At the bottom of a sprayer's drop leg the flow divides to two outlets that face opposite ways, and this is the piece that divides it. A half-inch pipe enters from above with an R1/2 taper thread, wedged 11 mm deep. Two outlet fittings with G1/4 threads, each reaching 11 mm in from its seat, go in at the sides on one axis, square to the pipe. Between their inner ends the liquid needs a gap of at least 5 mm. The outlet fittings stand 26 mm out from their seats, and the width over both must stay under 100 mm. Pressure is 6 bar, and stones strike the piece. 3,000 a year are wanted.

Opposed side ports need two parallel flats, which hexagon bar has from the start. With 28 mm across flats, the fittings' inner ends stand 6 mm apart, the width over the outlets is 80 mm, and 3.5 mm of wall remains outside the pipe thread.

The top port is tapped 15 mm deep in a 19.15 mm hole 18 mm deep. The cross hole, threaded right through, is centred 27 mm below the top face, so 2.4 mm of metal separates the two. A 10 mm waterway joins them. Below the cross hole 10 mm of solid aluminium takes the knocks, and the whole is 44 mm tall.

The corners are turned off at 30° at both ends, further at the bottom.

The material is 6061-T6, light at the end of a swinging leg. The lathe does the outside and top port, a jig places the cross hole, and anodising finishes it.

CAD program (FreeCAD, mm):

```python
"""Tee."""

import FreeCAD as App
import Part
from FreeCAD import Vector
from math import cos, radians, sin, tan

BSP_1_2 = (20.955, 1.814, 19.15)  # the ports are parallel pipe threads: Rp for the pipe, G for the outlet fittings
BSP_1_4 = (13.157, 1.337, 11.5)
HEX_CHAMFER = 30  # the hexagon's corners are turned off at this angle
TEE_AF, TEE_H, OUTLET_Z = 28, 44, 17
TEE_INSETS = (4, 2)  # how far the end faces are turned in from the flats, below and above
PORT_THREAD, PORT_DEPTH, PORT_CHAMFER, WATERWAY = 15, 18, 1.2, 10  # the pipe's port and the bore beyond it


def turned(points):
    """A solid of revolution about Z from (radius, z) corners."""
    corners = [Vector(r, 0, z) for r, z in points]
    profile = Part.Face(Part.makePolygon(corners + corners[:1]))
    return profile.revolve(Vector(0, 0, 0), Vector(0, 0, 1), 360)


def hex_corner(af, inset):
    """The cone that turns a hexagon's corners off: radius at the end face, radius clear of the corners, and its height."""
    r, clear = af / 2 - inset, 0.625 * af
    return r, clear, (clear - r) * tan(radians(HEX_CHAMFER))


def hexagon(af, z0, z1, insets):
    """Hexagon bar with flats toward Y and its corners turned off at both ends."""
    (r0, clear, rise0), (r1, _, rise1) = (hex_corner(af, inset) for inset in insets)
    r = af / 2 / cos(radians(30))
    corners = [Vector(r * cos(radians(a)), r * sin(radians(a)), z0) for a in range(0, 360, 60)]
    bar = Part.Face(Part.makePolygon(corners + corners[:1])).extrude(Vector(0, 0, z1 - z0))
    return bar.common(
        turned([(0, z0), (r0, z0), (clear, z0 + rise0), (clear, z1 - rise1), (r1, z1), (0, z1)])
    )


def tube_port(waterway):
    """The tapped port for the tube, along +Z from its mouth, and the waterway to that depth."""
    thread, bore = BSP_1_2[0] / 2, BSP_1_2[2] / 2
    mouth = bore + PORT_CHAMFER
    return turned([
        (0, 0),
        (mouth, 0),
        (thread, mouth - thread),
        (thread, PORT_THREAD),
        (bore, PORT_THREAD),
        (bore, PORT_DEPTH),
        (WATERWAY / 2, PORT_DEPTH),
        (WATERWAY / 2, waterway),
        (0, waterway),
    ])


port = tube_port(TEE_H - OUTLET_Z)
port.Placement = App.Placement(Vector(0, 0, TEE_H), App.Rotation(Vector(1, 0, 0), 180))
outlets = Part.makeCylinder(BSP_1_4[0] / 2, 2 * TEE_AF, Vector(0, -TEE_AF, OUTLET_Z), Vector(0, 1, 0))

result = hexagon(TEE_AF, 0, TEE_H, TEE_INSETS).cut(port).cut(outlets).removeSplitter()
Part.show(result)
```
